- The fixed axle of a powered hip or knee. A hub turns round it, and it ties two side plates together.
- Datum: the middle between the plates, z along the axle.
- Plates: 5 mm thick, inner faces at z = ±27, each with a 14 mm hole. An M6 screw and a cap close each one from outside, with a pull of 6 kN.
- Bearings: two angular-contact, 25 mm bore, inner rings from 16 to 25 mm either side of the middle, with a loose spacer between them.
- A 0.5 mm shim ring lies under the lower ring. A ground shim fills the gap from the upper ring to its plate. The rings must always end up clamped.
- Loads: 1,207 N across the axle with 210 N·m of tilt, and 2.1 kN from a gear at z = 13.
- Sealed and greased. 240 a year.

The load tilts the hub, so the axle must hold two bearing seats in line. I turn both seats, the collar and one spigot in one chucking, from 7075-T6.

The seats are 25.01 mm, a light press in the rings. A 28.5 mm collar, 1.5 mm thick, carries the lower shim and ring. The upper shoulder stops 0.5 mm short of its plate. The plate therefore presses on the shim and rings, never on the axle.

Spigots of 13.97 mm centre both plates. They end 0.5 mm inside the outer faces, so the caps pull on the plates. Each end has an M6 thread, 14 mm deep.

Between the seats the axle is waisted to 16 mm to save mass. With all loads in one plane, the waist's end sees at most about 40 N·m. Over 402 mm³ that is 100 MPa. The screws' pull of 6 kN also runs through the waist, and over 201 mm² adds 30 MPa. Together that is 130 MPa, far below yield.

The model, in CadQuery:

```python
"""Axle."""

import cadquery as cq

PLATE, HALF_GAP = 5, 27
FACE = HALF_GAP + PLATE
AXLE_D = 25
SPIGOT_D = 14
AXLE_WAIST, AXLE_SHORT = (16, 14), 0.5  # its shoulder ends short of the plate, which so always clamps the rings
BEARING_Z = 16
BEARING_W = 9
RING_TIGHT = 0.01  # on the diameter of the bearing seats, k5
MESH_SHIM = 0.5  # the shim ring under the lower bearing ring; it is picked from 0.3 to 0.8 by the contact mark on the gear's teeth
PITCH = {2.5: 0.45, 3: 0.5, 4: 0.7, 5: 0.8, 6: 1, 8: 1.25, 10: 1.5, 20: 1.5}


def tapped(body, face, size, depth):
    """Blind threads, drilled two pitches deeper than they are tapped."""
    body = body.faces(face).workplane().hole(size, depth)
    return body.faces(face).workplane().hole(size - PITCH[size], depth + 2 * PITCH[size])


def both_ends(half):
    """A half section that is the same at both ends, from its upper half."""
    return half + [(r, -z) for r, z in half[::-1]]


AXLE_END, COLLAR_D, COLLAR_Z, SPIGOT_R, AXLE_R = FACE - 0.5, 28.5, -BEARING_Z - BEARING_W - MESH_SHIM, SPIGOT_D / 2 - 0.015, (AXLE_D + RING_TIGHT) / 2
AXLE_SHOULDER = HALF_GAP - AXLE_SHORT
AXLE_PROFILE = [(0, -AXLE_END), (SPIGOT_R - 0.5, -AXLE_END), (SPIGOT_R, 0.5 - AXLE_END), (SPIGOT_R, -HALF_GAP), (COLLAR_D / 2, -HALF_GAP), (COLLAR_D / 2, COLLAR_Z),
                (AXLE_R, COLLAR_Z), *both_ends([(AXLE_R, -AXLE_WAIST[1]), (AXLE_WAIST[0] / 2, -AXLE_WAIST[1])]),
                (AXLE_R, AXLE_SHOULDER - 0.5), (AXLE_R - 0.5, AXLE_SHOULDER), (SPIGOT_R, AXLE_SHOULDER), (SPIGOT_R, AXLE_END - 0.5), (SPIGOT_R - 0.5, AXLE_END), (0, AXLE_END)]

part = cq.Workplane("XZ").polyline(AXLE_PROFILE).close().revolve(360, (0, 0, 0), (0, 1, 0))
for end in ("<Z", ">Z"):
    part = tapped(part, end, 6, 14)

result = part
```
